By hand, this part locks and frees a robot tool changer through a half turn. Datum: joint-face centre, Z toward the robot, mm; positions are for the locked state.

- Pivot: two Ø3.96 journals at (-58, 0), each 4.3 long, on M6 screws set through lugs that end at z = 5.5 and 22.5. The lower lug reaches 14.1 from the axis. A Ø8 disc spring, 0.37 high when fitted, sits under the upper one.
- Crank: M5 × 0.5 screw with Ø3.96 journal at (-48.5, 0), driving a link 4 thick, 7.5 wide and 21 between its eyes (28.5 overall) at z = 14. Drag 900 N; hand force 100 N at most.
- Fully open, it must stop against the link.
- Housing walls: R150 about (0, 100) and about (100, 0), corner R8. Between the lugs, a pocket for the crank runs in to x = -43.5, from y = -11.5 to 10.5 and z = 5.5 to 22.5.
- Hose fittings Ø14 at z = 18, including one at 202.5°.
- Catch, square to the wall at 280° about (0, 100), z = 5.25: Ø4.96 flange, Ø2.96 stem, Ø4.5 spring 6.2 long, 4 mm pull, Ø7.6 knob collar.
- Room: y above -65, z above 0.
- 600 a year.

Hand force sets the length. The crank moves the link's far end by at most 10.5 mm per radian, so 900 N needs 9.4 N m. At the very tip, 115 mm from the pivot, that is 82 N. But a hand is some 80 mm wide, so its push centres 40 mm short of the tip, 86 mm from the pivot, and takes 109 N: the part as drawn misses the limit by 9 N. Before it is made, the handle must grow by 15 mm at its tip, which puts the hand 97 mm from the pivot and needs 97 N.

The lever is milled from 7075-T6 plate and anodised black. It is light, so little braking holds it open.

The hub is 15 mm high to give the journals length, but the handle is only 10.5 mm, which keeps it under the fittings. A curved ramp joins the two and bends round the fitting at 202.5°. The handle follows the housing wall, so it adds little width. A step of 14.6 mm radius lets the hub's underside swing round the lower lug.

A 4.5 mm slot takes the link, and part of its floor is the open stop. The crank bore is blind, so its screw seats at a set depth. The catch runs in a Ø5 bore from the wall side and a Ø3 hole beyond, which guides it at two places. Edges are rounded at 1.5 mm for the hand.

The model, in CadQuery:

```python
"""Lever."""

from math import acos, atan2, cos, degrees, dist, radians, sin
import cadquery as cq


def polar(radius, angle, about=(0, 0)):
    return (about[0] + radius * cos(radians(angle)), about[1] + radius * sin(radians(angle)))


HALF_WIDTH = 50
BOW_R = 150
CORNER_R = 8
MASTER_H = 30
FLANGE_R = 40
SPOT_D = 15
MASTER_PORT_Z = 18
BOLT_Z = 14
PIVOT = (-58, 0)
CRANK_R, LINK_L, LINK_W, LINK_T = 9.5, 21, 7.5, 4
SLOT_W, SLOT_RELIEF = LINK_T + 0.5, 0.45
CRANK_AT = (PIVOT[0] + CRANK_R, 0)
CRANK_THREAD = 5
CRANK_FLOOR = 1
JOURNAL_D = 4
DISC_SEAT_D, DISC_SEAT_DEPTH = 8.2, 0.5
HANDLE_H = MASTER_PORT_Z - SPOT_D / 2  # it stays under the ports' spot faces
HUB_H, LEVER_EDGE_R = 15, 1.5
HUB_R, NOSE_R, LUG_CLEAR_R = 5, 4, 14.6
HUB_HEEL = [(-63, -10), (-58.5, -16)]
ELBOW, HANDLE_CROWN, HANDLE_TIP = (-50.5, -49.3), (3, -58.4), (44.5, -52.9)
NECK_CROWN = (-55.5, -32)
TIP_T, TIP_R, HEEL_R, THROAT_R, ELBOW_R = 4.8, 2, 6, 4.5, 7
NECK_GAP, REST_ANGLE = 0.9, 281.5
NECK_OUTLET, NECK_PORT, NECK_SPOT = polar(FLANGE_R, 202.5), 202.5, 9.7
RAMP_TOP_R, RAMP_FOOT_R = 4, 8  # the ramp curves round a fitting in port 5
CATCH_ANGLE, CATCH_Z = 280, HANDLE_H / 2
CATCH_GUIDE_D, CATCH_GUIDE_DEPTH, CATCH_DRILL_D, CATCH_BORE_DEPTH = 5, 6, 4.8, 7.5
STEM_D = 3
KNOB_SEAT, KNOB_SEAT_D = 8.5, 8
KNOB_H = 4.8
HUB_BOTTOM, HUB_TOP = BOLT_Z - HUB_H / 2, BOLT_Z + HUB_H / 2
FRONT_BOW = (0, BOW_R - HALF_WIDTH)
SIDE_BOW = (BOW_R - HALF_WIDTH - NECK_GAP, 0)


def wall_plane(angle, radius, z, about=(0, 0)):
    """A plane on a side wall: its z points out of the wall, its y up."""
    return cq.Plane(
        origin=(*polar(radius, angle, about), z),
        xDir=(*polar(1, angle + 90), 0),
        normal=(*polar(1, angle), 0),
    )


CATCH_PLANE = wall_plane(CATCH_ANGLE, BOW_R, CATCH_Z, FRONT_BOW)


def crossing(about, radius, other, other_radius):
    """Where two circles cross, on the right hand as seen from the first centre to the second."""
    d = dist(about, other)
    heading = atan2(other[1] - about[1], other[0] - about[0])
    swing = acos((radius**2 + d**2 - other_radius**2) / (2 * radius * d))
    return polar(radius, degrees(heading - swing), about)


def lever_outline():
    """Hub and crank nose, the neck round the housing's corner, and the handle that lies on its wall."""
    nose_turn = degrees(acos((HUB_R - NOSE_R) / CRANK_R))
    hub_top, nose_top = polar(HUB_R, nose_turn, PIVOT), polar(NOSE_R, nose_turn, CRANK_AT)
    hub_back = polar(HUB_R, 180, PIVOT)
    tip_inside, rest = (HANDLE_TIP[0], HANDLE_TIP[1] + TIP_T), polar(BOW_R, REST_ANGLE, FRONT_BOW)
    corner = crossing(FRONT_BOW, BOW_R, SIDE_BOW, BOW_R)
    throat = crossing(CRANK_AT, NOSE_R, SIDE_BOW, BOW_R)
    wire = (
        cq.Workplane("XY")
        .moveTo(*hub_top)
        .threePointArc(polar(HUB_R, (nose_turn + 180) / 2, PIVOT), hub_back)
        .lineTo(*HUB_HEEL[0])
        .lineTo(*HUB_HEEL[1])
        .threePointArc(NECK_CROWN, ELBOW)
        .threePointArc(HANDLE_CROWN, HANDLE_TIP)
        .lineTo(*tip_inside)
        .lineTo(*rest)
        .threePointArc(polar(BOW_R, 270, FRONT_BOW), corner)
        .threePointArc(polar(BOW_R, 190, SIDE_BOW), throat)
        .threePointArc(polar(NOSE_R, 0, CRANK_AT), nose_top)
        .close()
        .val()
    )
    outline = cq.Sketch().face(wire)
    for (x, y), radius in [
        (corner, CORNER_R),
        (throat, THROAT_R),
        (HUB_HEEL[0], HEEL_R),
        (HUB_HEEL[1], HEEL_R),
        (ELBOW, ELBOW_R),
        (rest, ELBOW_R),
        (HANDLE_TIP, TIP_R),
        (tip_inside, TIP_R),
    ]:
        outline = outline.reset().vertices(cq.selectors.NearestToPointSelector((x, y, 0))).fillet(radius)
    return outline.reset()


def ramp_points():
    """(distance across the axis of port 5, z) of the top, the turning point and the foot of the S-curve from the hub down to the handle."""
    turn = acos(1 - (HUB_TOP - HANDLE_H) / (RAMP_TOP_R + RAMP_FOOT_R))
    return [(-(RAMP_TOP_R + RAMP_FOOT_R) * sin(turn), HUB_TOP), (-RAMP_FOOT_R * sin(turn), HANDLE_H + RAMP_FOOT_R * (1 - cos(turn))), (0, HANDLE_H)]


top, turn, foot = ramp_points()
lever = cq.Workplane("XY").placeSketch(lever_outline()).extrude(HUB_TOP)

# The handle is cranked down to clear fittings 14 across in the air ports
over_handle = (
    cq.Workplane(wall_plane(NECK_PORT, NECK_SPOT, 0, NECK_OUTLET))
    .moveTo(*top)
    .radiusArc(turn, RAMP_TOP_R)
    .radiusArc(foot, -RAMP_FOOT_R)
    .lineTo(BOW_R, HANDLE_H)
    .lineTo(BOW_R, MASTER_H)
    .lineTo(top[0], MASTER_H)
    .close()
    .extrude(BOW_R, both=True)
)
lever = lever.cut(over_handle)
lever = (
    lever.faces()
    .filter(lambda f: abs(f.normalAt().z) < 0.01)
    .edges()
    .filter(lambda e: abs(e.tangentAt(0.5).z) < 0.99)
    .fillet(LEVER_EDGE_R)
)

# Step that swings round the lower lug
lever = lever.cut(cq.Workplane("XY", origin=(*PIVOT, 0)).circle(LUG_CLEAR_R).extrude(HUB_BOTTOM))

# Slot for the link: behind the pivot its floor is the open stop, ahead of it the floor falls clear of the link's eye
slot = (
    cq.Workplane("XY", origin=(PIVOT[0], -LINK_W / 2, BOLT_Z))
    .polyline([(-CRANK_R, 0), (0, 0), (2 * CRANK_R, -2 * SLOT_RELIEF), (2 * CRANK_R, LINK_L), (-CRANK_R, LINK_L)])
    .close()
    .extrude(SLOT_W / 2, both=True)
)
lever = lever.cut(slot)

# Pivot bore under the disc spring's seat; thread and blind bore of the crank pin
lever = lever.copyWorkplane(cq.Workplane("XY", origin=(*PIVOT, HUB_TOP))).cboreHole(
    JOURNAL_D, DISC_SEAT_D, DISC_SEAT_DEPTH, HUB_H
)
for d, depth in [
    (CRANK_THREAD, HUB_H / 2),
    (JOURNAL_D, HUB_H - CRANK_FLOOR - 0.5),
    (JOURNAL_D - 0.2, HUB_H - CRANK_FLOOR),
]:
    lever = lever.copyWorkplane(cq.Workplane("XY", origin=(*CRANK_AT, HUB_TOP))).hole(d, depth)

# Catch: guide bore from inside, hole for the stem, seat for the knob
lever = (
    lever.cut(cq.Workplane(CATCH_PLANE).circle(CATCH_GUIDE_D / 2).extrude(CATCH_GUIDE_DEPTH, both=True))
    .cut(cq.Workplane(CATCH_PLANE).circle(CATCH_DRILL_D / 2).extrude(CATCH_BORE_DEPTH))
    .cut(cq.Workplane(CATCH_PLANE).circle(STEM_D / 2).extrude(KNOB_SEAT))
    .cut(cq.Workplane(CATCH_PLANE).workplane(offset=KNOB_SEAT).circle(KNOB_SEAT_D / 2).extrude(KNOB_H))
)

result = lever
```
